Four of these carry the motors of a 225 mm racing quadcopter, so the yearly need is 6,000. They break in crashes, and the user wants one cheap spare that fits all four corners.

Datum: the motor shaft, root toward −x.

- Motor, on top: four M3 screws on a 16 mm circle, at 45° to the arm. An 8 mm washer spins 0.1 mm above the arm's face, and its 4.7 mm screw head reaches 1.3 mm below that face.
- Root: clamped between two plates by M3 screws at x = −91 and −76. The inner screw stands 15.25 mm from both of the craft's middle planes, and the arm points 45.75° from the crosswise one. The neighbouring arms lie beyond those planes.
- Three 2.2 mm wires lie side by side on top.

Each motor lifts with 11.6 N. The arm must hold its angle without other parts.

Cheap spares and a flat shape lead to phenolic laminate, routed. At 5 mm thick, the weakest section is the outer root hole: 11.6 × 76 / (8.1 × 5² / 6) = 26 MPa, about a quarter of its strength. It bears flight but will break in a real crash.

The shank is 10 mm wide, enough for the 7 mm row of wires, and grows to 11.2 mm at the root. The root ends in a blunt wedge whose faces stop 0.05 mm short of the craft's middle planes, so each arm butts on its neighbours. With 3.1 mm holes for the M3 screws, this holds the angle. The wedge is slightly uneven because of the 45.75°, so the arm is turned over for two of the corners.

A 9 mm hole under the shaft clears the washer by 0.5 mm all round and leaves 1.9 mm of laminate to the motor holes. The tip spreads around the motor and ends in three points.

The part in FreeCAD (millimetres):

```python
"""Arm."""

import FreeCAD as App
import Part
from FreeCAD import Vector
from math import cos, radians, sin, tan

ARM_T = 5
M3_CLEAR = 3.2
ROOT_HOLE, ROOT_TIP_HALF, ROOT_PLAY = 3.1, 2.5, 0.05        # close holes, and roots that butt on their neighbours, hold the arms' angle
STACK = 30.5 / 2                            # 30.5 mm flight stack pattern, M3
ARM_ANGLE, ARM_REACH = 45.75, 91            # from the stack screw to the motor shaft
CLAMP_PITCH = 15                            # from the stack screw to the arm's outer screw
ROOT_HALF, SHANK_HALF = 5.6, 5
MOTOR_PCD = 16                              # 16 mm motor foot, 4 x M3
SHAFT_RELIEF = 9                            # as wide as the motor's bore, so that the shaft's washer turns clear of the arm


def on_butt(across):
    """How far along the arm, from its inner screw, the root meets the neighbour's: at the craft's crosswise middle plane outside the arm's axis, at the lengthwise one inside."""
    a = radians(ARM_ANGLE)
    return (ROOT_PLAY - STACK + across * cos(a)) / sin(a) if across > 0 else (ROOT_PLAY - STACK - across * sin(a)) / cos(a)


ARM_SHANK = [(23, ROOT_HALF, 10), (27, SHANK_HALF, 10)]
ARM_TIP = [(-17, SHANK_HALF, 10), (-5, 12.2, 4), (3, 10.2, 10), (20.5, 12, 0.8), (14, 5, 1.4), (27, 0, 0.8)]


def shape(corners):
    """A face through corners (x, y, radius)."""
    points, bends = [Vector(x, y, 0) for x, y, r in corners], []
    for k, (p, corner) in enumerate(zip(points, corners)):
        back = (points[k - 1] - p).normalize()
        on = (points[(k + 1) % len(points)] - p).normalize()
        r, half = corner[2], back.getAngle(on) / 2
        bends.append((p + back * (r / tan(half)), p + (back + on).normalize() * (r / sin(half) - r), p + on * (r / tan(half))))
    edges = []
    for bend, following in zip(bends, bends[1:] + bends[:1]):
        edges.append(Part.Arc(*bend).toShape())
        edges.append(Part.LineSegment(bend[-1], following[0]).toShape())
    return Part.Face(Part.Wire(edges))


def both_flanks(half):
    """The corners of a half outline and their images across y = 0."""
    return half + [(x, -y, r) for x, y, r in half[::-1] if y]


MOTOR_HOLES = [(MOTOR_PCD / 2 * cos(radians(a)), MOTOR_PCD / 2 * sin(radians(a))) for a in (45, 135, 225, 315)]


def arm_outline():
    """About the motor shaft, with the root toward -x and the outer flank toward +y."""
    flank = [(x - ARM_REACH, y, r) for x, y, r in ARM_SHANK] + ARM_TIP
    root = [(on_butt(across) - ARM_REACH, across, 0.8) for across in (-ROOT_HALF, -ROOT_TIP_HALF, ROOT_TIP_HALF, ROOT_HALF)]
    return shape(root + both_flanks(flank))


def hole(x, y, radius):
    """A cutter right through the arm."""
    return Part.makeCylinder(radius, ARM_T + 2, Vector(x, y, -1))


arm = arm_outline().extrude(Vector(0, 0, ARM_T))
holes = [hole(0, 0, SHAFT_RELIEF / 2)]
holes += [hole(x, y, M3_CLEAR / 2) for x, y in MOTOR_HOLES]
holes += [hole(x, 0, ROOT_HOLE / 2) for x in (-ARM_REACH, CLAMP_PITCH - ARM_REACH)]

result = arm.cut(holes)
Part.show(result)
```
